This part carries a robot arm's first joint and fixes it to the torso's frame. Distances run back along the joint's axis from its output face; angles start at the dowel line.
- Joint: gear 110 diameter, with a collar of 113.2 round it from 31.7 to 40, clamped against a shoulder at 40. Motor 93 diameter behind it, with electronics under 90 diameter that run on past the rear face.
- On a 102 circle: twelve M4 from 15°, a 3 mm dowel at 0° standing out 5, and two screw heads 4.5 × 2.5 at 90° and 270°.
- Trim ring: 128 outside, seated at 6, with a spigot of 114.08.
- Frame plate: face at 112, bore 97, eight M6 on a 110 circle from 22.5°, a 6 mm dowel at 0°.
- A cowl of bore 132 surrounds it; the front stays visible.
- Loads: 155 N·m about the axis, 210 N·m bending at the rear. The bending comes from the arm's second joint, whose axis is 262 from the rear, when it pushes with its peak of 155 N·m at the stretched arm's flange, 730 further out.
- 120 a year.

Everything that matters is round and on one axis, so I turn it from thick 6061-T6 tube and drill the patterns in a jig. The front is painted, since it shows.

The outside is 128, flush with the trim ring and 2 clear of the cowl. Inside, a 114 recess takes the gear and leaves 7 of wall. The shoulder at 40 has blind M4 threads 10 deep. The 93 bore guides the motor as far as 73.5, then opens by 0.6 so the rest needs no close fit.

Behind, a 96.8 spigot 3 long enters the frame plate, with M6 threads 14 deep round it. Between the ends of the front and rear holes nothing needs the full thickness, so I turn a waist of 102 from 58 to 91. That removes 0.42 kg. The wall left is 4.2, and 210 N·m on its 30 300 mm³ gives 7 MPa.

The part in CadQuery (millimetres):

```python
"""Shoulder mount. Seats the first joint. Only its front shows beyond the cowl."""

import math
import cadquery as cq


def circle_of(pitch_d, count, first=0.0):
    angles = [math.radians(first + 360 * k / count) for k in range(count)]
    return [(pitch_d / 2 * math.cos(a), pitch_d / 2 * math.sin(a)) for a in angles]


def joint_circle(pcd, count=8):
    """Screws that leave room for a dowel on +X."""
    return circle_of(pcd, count, 180 / count)


PITCH = {4: 0.7, 6: 1}
CLOSE = 0.02
LEAD_IN = 0.5

# The size 25 joint
GEAR_D, GEAR_L, BODY_D = 110, 34, 93
FIX_PCD, FIX_SCREWS, SCREW = 102, 12, 4

PLATE_T = 3
HOUSING_FLANGE_T = 3
DOWEL_D, DOWEL_OUT, KEEPER_D = 3, 5, 2.5  # a module's dowel stands out behind its flange; two screws keep the module shut on the bench
RING_W = 6
SEAT_T = 10
MOUNT_D, MOUNT_L, MOUNT_PCD, MOUNT_SPIGOT, MOUNT_WAIST, MOUNT_DOWEL = 128, 112, 110, 97, (102, -91, -58), 6  # inside the cowl

z_seat = -GEAR_L - PLATE_T - HOUSING_FLANGE_T


def spun(profile):
    """Revolves a half section of (radius, z) about Z."""
    return cq.Workplane("XZ").polyline(profile).close().revolve(360, (0, 0, 0), (0, 1, 0))


def drilled(d, depth):
    return spun([(0, 0), (d / 2, 0), (d / 2, -depth), (0, -depth - 0.3 * d)])


def reamed(d, depth):
    """Drilled 1 deeper than the reamed depth."""
    drill_d = round(d - 0.1, 1)
    return spun([(0, 0), (d / 2, 0), (d / 2, -depth - 1), (0, -depth - 1 - 0.3 * drill_d)])


def tapped(d, depth):
    """A tapped hole's depth is its thread's; it is drilled three pitches further."""
    drill_d, drill_depth = d - PITCH[d], depth + 3 * PITCH[d]
    return spun([
        (0, 0), (d / 2, 0), (d / 2, -depth),
        (drill_d / 2, -depth), (drill_d / 2, -drill_depth), (0, -drill_depth - 0.3 * drill_d),
    ])


def holes(face, spots, tool):
    return cq.Workplane(face).pushPoints(spots).eachpoint(lambda at: tool.val().moved(at), True)


waist, z0, z1 = MOUNT_WAIST
outer = MOUNT_D / 2
spigot = MOUNT_SPIGOT / 2 - 0.1
recess, bore = (GEAR_D + 4) / 2, BODY_D / 2
relief, seat_end = bore + 0.3, (z0 + z1) / 2 + 1

mount = spun([
    (outer - LEAD_IN, -RING_W),
    (outer, -RING_W - LEAD_IN),
    (outer, z1),
    (waist / 2, z1),
    (waist / 2, z0),
    (outer, z0),
    (outer, -MOUNT_L + 1),
    (outer - 1, -MOUNT_L),
    (spigot, -MOUNT_L),
    (spigot, -MOUNT_L - 3 + LEAD_IN),
    (spigot - LEAD_IN, -MOUNT_L - 3),
    (relief, -MOUNT_L - 3),
    (relief, seat_end - 0.5),
    # The recess for the gear and the bore for the motor, with their lead-ins.
    (bore, seat_end),
    (bore, z_seat - LEAD_IN),
    (bore + LEAD_IN, z_seat),
    (recess, z_seat),
    (recess, -RING_W - LEAD_IN),
    (recess + LEAD_IN, -RING_W),
])

# In the shoulder that a joint is screwed to. Its dowel slides in, and its keepers' heads have room.
seat = cq.Plane(origin=(0, 0, z_seat), xDir=(1, 0, 0), normal=(0, 0, 1))
mount = (
    mount
    .cut(holes(seat, joint_circle(FIX_PCD, FIX_SCREWS), tapped(SCREW, SEAT_T)))
    .cut(holes(seat, circle_of(FIX_PCD, 1), reamed(DOWEL_D + CLOSE, DOWEL_OUT + 1)))
    .cut(holes(seat, circle_of(FIX_PCD, 2, 90), drilled(2 * KEEPER_D, KEEPER_D + 0.5)))
)

underside = cq.Plane(origin=(0, 0, -MOUNT_L), xDir=(1, 0, 0), normal=(0, 0, -1))
mount = (
    mount
    .cut(holes(underside, joint_circle(MOUNT_PCD), tapped(6, 14)))
    .cut(holes(underside, circle_of(MOUNT_PCD, 1), reamed(MOUNT_DOWEL, 6)))
)

result = mount
```
